This gear sits on the shaft of a robot's elbow motor and drives the input wheel of a reducer. Distances count from the motor's mounting face along the shaft.

- Shaft: 19 mm across, 40 long, with a flat 1 mm deep.
- Wheel: 80 teeth, module 1.5, 20°, from 17 to 28, with its centre 76.5 mm away.
- Torque is 3.2 N m in running and 9.5 at peak, both ways, at up to 4,500 rpm.
- No slack is allowed on the shaft, as position is measured in the motor.
- The motor is drawn out with the gear on it, through a 42 mm hole.
- The mesh runs in oil and needs 0.15 mm of play, half of it from this gear.
- Yearly need: 400.

With 80 teeth on the wheel and 76.5 mm between centres, the pinion gets 2 × 76.5 / 1.5 − 80 = 22 teeth. Its 36 mm tip passes the 42 mm hole.

The teeth run from 16 to 29, 1 mm past the wheel on each side, so a small error in mounting costs no contact. At peak the tooth force is 9.5 / 0.0165 = 576 N, or about 576 / (11 × 1.5 × 0.33) = 106 MPa in bending. Case-hardened 16MnCr5 carries that and resists wear.

The bore is 0.03 mm smaller than the shaft, and the pinion goes on warm. This fit leaves no slack. An M5 set screw at 11 mm bears on the flat as a second hold. It sits in a hub 28.5 mm across, just under the 29.25 mm root of the teeth, so the hob can run out over it. After hardening, only the bore is ground. The teeth are hobbed 0.075 mm thin.

The part in CadQuery (millimetres):

```python
"""Axis 3 pinion."""

import math
import cadquery as cq

LEAD_IN = 0.5
TIGHT = 0.03
BACKLASH = 0.15
MODULE, TEETH = 1.5, 22
START, SHOULDER, END = 5, 16, 29
HUB_D, TIP_D, BORE_D = 28.5, 36, 19 - TIGHT
SET_SCREW_D = 5
SET_SCREW_AT = 11  # from the motor's face


def half_gap(module, teeth, thinning, radius):
    """Half the angle between two 20 degree involute teeth at a radius, in radians."""
    pressure = math.radians(20)
    there = math.acos(min(module * teeth / 2 * math.cos(pressure) / radius, 1))
    return (math.pi / 2 + thinning / module) / teeth + math.tan(there) - there - math.tan(pressure) + pressure


def flank(module, teeth, dedendum, thinning):
    """One side of a tooth gap from the root out past the tip, as (along the gap's middle, across)."""
    pitch = module * teeth / 2
    root, tip = pitch - module * dedendum, pitch + module * 1.08
    start = pitch * math.cos(math.radians(20))
    points = []
    for r in (root, start, (start + tip) / 2, tip):
        a = half_gap(module, teeth, thinning, r)
        points.append((r * math.cos(a), r * math.sin(a)))
    return points


def tooth_gap(points, start, end):
    root, base, middle, tip = points
    over = tip[0] + 1
    return (
        cq.Workplane("XY", origin=(0, 0, start))
        .moveTo(root[0], -root[1])
        .lineTo(*root)
        .lineTo(*base)
        .threePointArc(middle, tip)
        .lineTo(over, tip[1])
        .lineTo(over, -tip[1])
        .lineTo(tip[0], -tip[1])
        .threePointArc((middle[0], -middle[1]), (base[0], -base[1]))
        .close()
        .extrude(end - start)
    )


# The half section of the turned blank, with a lead-in on every outside corner
hub, rim, bore = HUB_D / 2, TIP_D / 2, BORE_D / 2
blank = (
    cq.Workplane("XZ")
    .polyline([
        (hub - LEAD_IN, START),
        (hub, START + LEAD_IN),
        (hub, SHOULDER),
        (rim - LEAD_IN, SHOULDER),
        (rim, SHOULDER + LEAD_IN),
        (rim, END - LEAD_IN),
        (rim - LEAD_IN, END),
        (bore + LEAD_IN, END),
        (bore, END - LEAD_IN),
        (bore, START + LEAD_IN),
        (bore + LEAD_IN, START),
    ])
    .close()
    .revolve(360, (0, 0, 0), (0, 1, 0))
)

# The hole for a set screw in the hub
set_screw = (
    cq.Workplane("YZ", origin=(0, 0, SET_SCREW_AT))
    .circle(SET_SCREW_D / 2)
    .extrude(hub + LEAD_IN)
)

# Cuts the gaps; a tooth stands on +x
gap = tooth_gap(flank(MODULE, TEETH, 1.25, BACKLASH / 2), SHOULDER, END).val()
gaps = (
    cq.Workplane("XY")
    .polarArray(0, 180 / TEETH, 360, TEETH)
    .eachpoint(lambda loc: gap.moved(loc))
)

result = blank.cut(set_screw).cut(gaps)
```
